We need a plate behind the bow transom of a 5 m unmanned boat. The transom is 10 mm ASA, glued to a 5 mm ASA skin that can stray by 2 mm. The plate must spread the load of the bow fixture into that skin.

Heights are from the outside of the keel. The skin's outside half breadths are 184 mm at 288 (the top edge), 158 at 192, 112 at 98 and 56 at 28, widening aft. Six M10 bolts pass at x ±55, heights 126, 186 and 246, into steel bars 30 mm wide behind the plate. Four M5 screws end at the transom's back face, at x ±152, height 274, and x ±48, height 61. Their threads run right through the transom, and no water may follow them.

The crane pulls the fixture up with 3,950 N. Waves push it forward with up to 287 N, 890 mm below the middle bolts. Ten a year.

The plate has to turn bolt loads into a long glued edge. I cut it from 10 mm ASA board, the same plastic as skin and transom, so one methacrylate bonds all three and they grow alike. A router follows the curved outline with no tooling. A laser would melt and char board this thick, and burning ASA gives off hydrogen cyanide.

The outline stops 4 mm short of the skin's inside. The skin may stray by 2 mm, so the plate still goes in, and glue fills the gap and laps the joint.

The six holes are 11 mm, clear for M10. The crane's pull is 3,950 / 6 = 658 N a bolt. Over the 20 mm of transom and doubler together, that presses 658 / (10 x 20) = 3.3 MPa on the plastic. The waves' push loads the lowest two bolts with 287 x 890 / 120 / 2 = 1.1 kN each, which the steel bars spread over the plate.

Behind each M5 thread I drill a blind relief, 6 mm wide and 3 mm deep. A screw that runs slightly long has room there, and the rest of the plate closes the thread against water.

The model, in build123d:

```python
"""Bow doubler. Laps the transom to the skin, spreads the bow fixture's load and closes the threads of the four M5 screws.

The plate is drawn with x across, y up and z forward. The outside of the keel lies at y = 734, so a height above the keel is y - 734. In the hull's tables y runs aft instead.
"""

import math
from collections import namedtuple
from build123d import *

Z = Vector(0, 0, 1)
PITCH = {3: 0.5, 4: 0.7, 5: 0.8, 6: 1, 8: 1.25, 10: 1.5, 12: 1.5, 16: 1.5, 24: 1.5, 25: 1.5}  # from M12 they are gland threads
CLEAR = {3: 3.4, 4: 4.5, 5: 5.5, 6: 6.6, 8: 9, 10: 11}
FIT_GAP = 4
SHEER = 1022  # top edge of the hull shell
BOW = 345
BOARD_T = 10
HULL_WALL = 5
BREADTH = [(345, 182), (890, 298), (1400, 348), (2030, 374), (2700, 380), (3320, 374), (4000, 348), (4610, 300)]  # y, half breadth at the sheer
KEEL = [(345, 735), (1400, 655), (2600, 630), (3700, 660), (4610, 748)]  # y, height of the keel
FULLNESS = [(345, 0.42), (1400, 0.76), (2600, 0.88), (3700, 0.8), (4610, 0.52)]  # y, 0.55 is an ellipse and 1 a box
FLARE = 8  # degrees that the topsides lean out
WIDEST = 2650
BOW_CONE_SCREWS = [(s * x, z) for s in (1, -1) for x, z in ((152, 1008), (48, 795))]  # x, z
BOLT_X, BOLT_PITCH = 55, 60  # M10 bolts through the transoms
BOW_BOLTS = 920
Drilled = namedtuple("Drilled", "at along d depth kind lead", defaults=("plain", 0))


def at(point, way=Z, x=None):
    """The place at point whose z axis runs along way."""
    return Plane(origin=point, x_dir=x, z_dir=way).location


def spaced(a, b, count):
    return [a + (b - a) * k / (count - 1) for k in range(count)]


def closed(*edges):
    """A face bounded by the given edges, with straight lines across the gaps between them."""
    links = [Edge.make_line(a @ 1, b @ 0) for a, b in zip(edges, edges[1:] + edges[:1]) if (a @ 1 - b @ 0).length > 1e-4]
    return Face(Wire([*edges, *links]))


def turned(profile):
    """A half section of (r, z) points revolved about z; a third number is the radius of the arc that leads to that point."""
    with BuildPart() as part:
        with BuildSketch(Plane.XZ):
            with BuildLine():
                for a, b in zip(profile, [*profile[1:], profile[0]]):
                    RadiusArc(a[:2], b[:2], b[2]) if len(b) > 2 else Line(a[:2], b)
            make_face()
        revolve(axis=Axis.Z)
    return part.part


def drill_point(d):
    return d / 2 / math.tan(math.radians(59))


def drill(holes):
    """Cuts drilled holes in the part being built; threads are plain, at their major diameter."""
    tools = []
    for hole in holes:
        r, depth = hole.d / 2, hole.depth
        if hole.kind == "blind":
            core, deep = r - PITCH[hole.d] / 2, depth + 3 * PITCH[hole.d]
            profile = [(r, 0), (r, depth), (core, depth), (core, deep), (0, deep + drill_point(2 * core))]
        elif hole.kind in ("stopped", "stepped"):
            profile = [(r, 0), (r, depth), (0, depth + drill_point(hole.d))]
        elif hole.kind == "sunk":
            head, r = 1.12 * hole.d + 0.1, CLEAR[hole.d] / 2
            profile = [(head, 0), (r, head - r), (r, depth), (0, depth)]
        elif hole.lead:
            profile = [(r + hole.lead, 0), (r, hole.lead), (r, depth), (0, depth)]
        else:
            profile = [(r, 0), (r, depth), (0, depth)]
        tools.append(turned([(0, 0), *profile]).moved(at(hole.at, hole.along)))
    add(tools, mode=Mode.SUBTRACT)


def cut_outs(points, d):
    """Round holes in the sketch being drawn."""
    with Locations(*points):
        Circle(d / 2, mode=Mode.SUBTRACT)


def fair(table, y):
    """The value at y of a batten bent through the table's stations (a natural cubic spline)."""
    ys, vs = zip(*table)
    h = [b - a for a, b in zip(ys, ys[1:])]
    bend = [0.0] * len(ys)
    for _ in range(20):
        for i in range(1, len(ys) - 1):
            kink = (vs[i + 1] - vs[i]) / h[i] - (vs[i] - vs[i - 1]) / h[i - 1]
            bend[i] = (6 * kink - h[i - 1] * bend[i - 1] - h[i] * bend[i + 1]) / (2 * (h[i - 1] + h[i]))
    i = min(max(sum(y >= s for s in ys) - 1, 0), len(h) - 1)
    t = (y - ys[i]) / h[i]
    return (1 - t) * vs[i] + t * vs[i + 1] - t * (1 - t) * h[i] ** 2 / 6 * ((2 - t) * bend[i] + (1 + t) * bend[i + 1])


def bilge_curve(y, half, sheer, keel, full, t):
    """A point of a half section: t runs from 0 at the sheer to 1 at the keel."""
    drop = (sheer - keel) * full
    poles = [(half, sheer), (half - min(drop, 2 * half) * math.tan(math.radians(FLARE)), sheer - drop), (half * full * 0.9, keel), (0, keel)]
    weights = [(1 - t) ** 3, 3 * t * (1 - t) ** 2, 3 * t * t * (1 - t), t ** 3]
    return Vector(sum(w * p[0] for w, p in zip(weights, poles)), y, sum(w * p[1] for w, p in zip(weights, poles)))


def hull_point(y, t):
    return bilge_curve(y, fair(BREADTH, y), SHEER, fair(KEEL, y), fair(FULLNESS, y), t)


def hull_normal(y, t):
    return (hull_point(y + 1, t) - hull_point(y - 1, t)).cross(hull_point(y, t - 0.001) - hull_point(y, t + 0.001)).normalized()


def both_sides(port):
    """A curve from the port sheer round the keel to the starboard sheer."""
    points = port + [Vector(-p.X, p.Y, p.Z) for p in port[-2::-1]]
    return Edge.make_spline(points, parameters=list(range(len(points))))


def inside_point(y, t, wall):
    n = hull_normal(y, t)
    return hull_point(y, t) - Vector(n.X, 0, n.Z) * (wall / (1 - n.Y ** 2))


def half_section(y, wall=0.0):
    """Points from the sheer to the keel at station y, on the skin or a wall's thickness inside it."""
    points = [inside_point(y, t, wall) for t in spaced(0, 1, 13)]
    lead = points[1] - points[0]
    points[0] += lead * ((SHEER - points[0].Z) / lead.Z)
    return points


def hull_outline(y, wall):
    """The section at y as a flat face: x across, y up."""
    return closed(both_sides([Vector(p.X, p.Z, 0) for p in half_section(y, wall)]))


def inside_outline(front):
    """A board that stands across the hull, with its glue gap; the gap opens towards the wider side."""
    return hull_outline(front if front < WIDEST else front + BOARD_T, HULL_WALL + FIT_GAP)


def transom_bolts(middle):
    return [(s * BOLT_X, middle + k * BOLT_PITCH) for s in (1, -1) for k in (-1, 0, 1)]


BOW_DOUBLER_HOLES = [Drilled((x, z, BOARD_T), -Z, 6, 3, "stopped") for x, z in BOW_CONE_SCREWS]


def bulkhead(front, holes, *openings):
    """openings: (points, diameter)."""
    with BuildPart() as wall:
        with BuildSketch():
            add(inside_outline(front))
            for points, d in openings:
                cut_outs(points, d)
        extrude(amount=BOARD_T)
        drill(holes)
    return wall.part


result = bulkhead(BOW + BOARD_T, BOW_DOUBLER_HOLES, (transom_bolts(BOW_BOLTS), CLEAR[10]))
```
